The lower end of a toy car's shock absorber is a ball that rests in an open socket on the axle housing. Something has to keep it there, and let go of it for service.

From the ball's centre, with y toward the wheel and z up:
- The ball is 4.4 mm across. Its neck is 2 mm thick and widens from 3.7 mm out to a spring seat 9 mm across at 4.6.
- The shock leans 17 to 22 degrees along x, and up to 14 degrees across.
- The housing's flat top is at z 0.6, 8.25 wide in x, and ends at y 13.6. It has a pilot for a 2 mm tapping screw at y 10.9.
- The shock is already in place when this piece goes on.
- Worst pull on the ball: 7 N upward.
- Four per car, 400,000 a year.

Since the shock is already standing in its socket, the cap must come in from the side. I make it a fork that slides inward round the neck, with one screw at its outer end.

The fork's lips are 3.8 mm apart, less than the 4.4 mm ball, and a groove of 4.6 mm under them clears the ball. Above the lips the slot flares to 4.6 mm, so the neck can lean through its whole range. The fork is only 1.4 mm thick, which keeps it under the leaning spring seat; the screw end is 2 mm.

A 7 N pull at 10.9 mm from the screw gives 76 N mm. Beside the 2.3 mm hole, 5.9 mm of width remain, so the stress is about 19 MPa. I choose glass-filled nylon for stiffness, as a fork that bends opens its lips. It is injection moulded, 8.2 mm wide, and needs no slide.

CAD program (OpenSCAD, mm):

```openscad
// Foot cap. A fork over the shock's ball.

$fn = 96;

DRAFT = 1;
CLEAR = 2.3;
DRUM_Y = 37;
BEAM_HALF = 4.2;
BEAM_TOP = 8.3;
FORK_T = 1.4;
CAP_T = 2;
CAP_SCREW_Y = 33.9;
FOOT_AT = [-1, 23, 7.7];
FOOT_BALL = 4.4;
BALL_PLAY = 0.2;
FORK_W = 3.8;
FORK_Z = 1.5;
eps = 0.01;

low = BEAM_TOP - FOOT_AT[2];
end = DRUM_Y - 0.5 - FOOT_AT[1];
screw = CAP_SCREW_Y - FOOT_AT[1];

// A pad with its outline at z0, narrowing toward z1.
module block(x0, x1, y0, y1, z0, z1, r) {
    lean = (z1 - z0) * tan(DRAFT);
    size = [x1 - x0, y1 - y0];
    translate([(x0 + x1) / 2, (y0 + y1) / 2, z0])
        linear_extrude(height = z1 - z0,
                       scale = [1 - 2 * lean / size[0], 1 - 2 * lean / size[1]])
            offset(r = r) offset(delta = -r)
                square(size, center = true);
}

module hole(x, y, z0, z1, d) {
    translate([x, y, z0 - eps])
        cylinder(d = d, h = z1 - z0 + 2 * eps);
}

// The fork's slot, open toward -y, from width d0 at z0 to d1 at z1.
module slot(z0, z1, d0, d1) {
    hull()
        for (y = [-6, 0])
            translate([0, y, z0])
                cylinder(d1 = d0, d2 = d1, h = z1 - z0);
}

module cap() {
    flare = 0.8 / (low + FORK_T - FORK_Z);
    difference() {
        block(0.1 - BEAM_HALF, BEAM_HALF - 0.1, -3.6, end, low, low + CAP_T, 0.8);

        // thinner fork, with a ramp up to the full thickness
        rotate([90, 0, 90])
            linear_extrude(height = 2 * BEAM_HALF, center = true)
                polygon([
                    [-4, low + FORK_T], [4.5, low + FORK_T], [7.2, low + CAP_T],
                    [7.2, low + CAP_T + eps], [-4, low + CAP_T + eps]
                ]);

        // ball and its way in
        rotate([90, 0, 0])
            cylinder(d = FOOT_BALL + BALL_PLAY, h = 5);
        sphere(d = FOOT_BALL + BALL_PLAY + 0.04);

        // slot for the neck, flared at the top
        slot(FORK_Z, low + FORK_T + eps, FORK_W, FORK_W + 0.8 + flare * eps);
        slot(FORK_Z - FORK_T, low + FORK_T + eps, FORK_W, FORK_W);

        hole(0, screw, low, low + CAP_T, CLEAR);
    }
}

cap();
```
